- Job: stiffens the joint between a sheet loader's column and its base plate. Eight stand round the column, 480 a year.
- Datum: the corner where the column's upright face meets the top of the base plate, at 90°.
- Base plate: 20 mm thick, ends 300 mm out from the column's face on two sides and 340 mm on the others. A weld runs along the corner.
- Load: two floor anchors, 220 to 260 mm out, pull the plate down with 8 kN each beside every gusset.
- A moving arm comes down to 505 mm above the base plate, from 100 mm out onward.
- Indoors, dusty, painted with the column.

The load is small for steel plate, so the gusset is there for stiffness: long legs and a simple flat shape. It is laser-cut from 15 mm S235 and welded on.

The foot is 290 mm long, which carries it past the anchors and leaves at least 10 mm of base plate for the weld round its end. The upright leg is 580 mm. From a 65 mm wide top the edge slopes down to a 20 mm toe. At 100 mm out it is 493 mm high, so the arm passes 12 mm above it.

The inner corner is cut off by 15 mm to let the column's own weld run through. A 150 mm hole takes out 2.1 kg. The section through it is weakest 183 mm out, where 191 mm of plate remain above and below it, so 16 kN of shear gives 16,000 / (191 x 15) = 5.6 MPa. At the outer anchors, 260 mm out, the plate is 95 mm high, which gives 16,000 / (95 x 15) = 11.2 MPa, still little for S235.

The model, in CadQuery:

```python
"""Gusset, lying flat: from the corner at the base plate, x runs out from the column's face and y runs up it."""

import cadquery as cq

BASE_T = 20
GUSSET_TOP, GUSSET_L, GUSSET_NOSE, GUSSET_T, GUSSET_HOLE = 600, 290, 65, 15, 150

height = GUSSET_TOP - BASE_T
gusset = (
    cq.Workplane("XY")
    .polyline([(15, 0), (GUSSET_L, 0), (GUSSET_L, 20), (GUSSET_NOSE, height), (0, height), (0, 15)])
    .close()
    .moveTo(125, 130)
    .circle(GUSSET_HOLE / 2)
    .extrude(GUSSET_T)
)

result = gusset
```
